An air cylinder stands out at right angles from an upright post and pushes pallets. It needs a mount between its rear face and the post.
- Cylinder: body 96 mm square, with four M10 threads 18 mm deep on a 72 mm square in its rear face.
- Post: aluminium profile, 80 mm wide, with two upright T-slots for M8, 40 mm apart. The cylinder is centred on it.
- The cylinder and its mount go on as one unit, and their height is set on site.
- Push 3,020 N toward the post. If the pusher jams on its way back, 2,830 N away from it.
- Indoors, 40 a year.

The cylinder's screws come from the post's side and the post's screws from the cylinder's side, so one flat plate can take both. It is 116 × 170 × 10 mm, S235, laser cut and powder coated.

Four holes on the 72 mm square are countersunk on the post's side, so the M10 heads lie flush and the plate sits flat on the profile. Four 9 mm holes lie 40 mm apart across and 120 mm apart upright. Their M8 button heads clear the cylinder's body by 5 mm, so they can be loosened to slide the unit along the slots.

The push goes straight into the post. A jammed return bends the plate over the 24 mm between screw rows: 1,415 N × 24 mm = 34 N m. On the 71 mm left beside the countersinks, that is 29 MPa.

The part in build123d (millimetres):

```python
"""Cylinder base."""

from build123d import *

CLEAR = {3: 3.4, 4: 4.5, 5: 5.5, 6: 6.6, 8: 9, 10: 11, 12: 13.5}
SINK = 2.24  # ISO 10642 head, in diameters
CELL = 40
PLATE_ROWS = 120
PUSH_BOLTS = 72
BASE_PLATE = (116, 170, 10)

with BuildPart() as part:
    with BuildSketch():
        RectangleRounded(*BASE_PLATE[:2], 4)
    extrude(amount=BASE_PLATE[2])
    with GridLocations(CELL, PLATE_ROWS, 2, 2):
        Hole(CLEAR[8] / 2)
    with Locations((0, 0, BASE_PLATE[2])), GridLocations(PUSH_BOLTS, PUSH_BOLTS, 2, 2):
        CounterSinkHole(CLEAR[10] / 2, SINK * 10 / 2, counter_sink_angle=90)

result = part.part
```
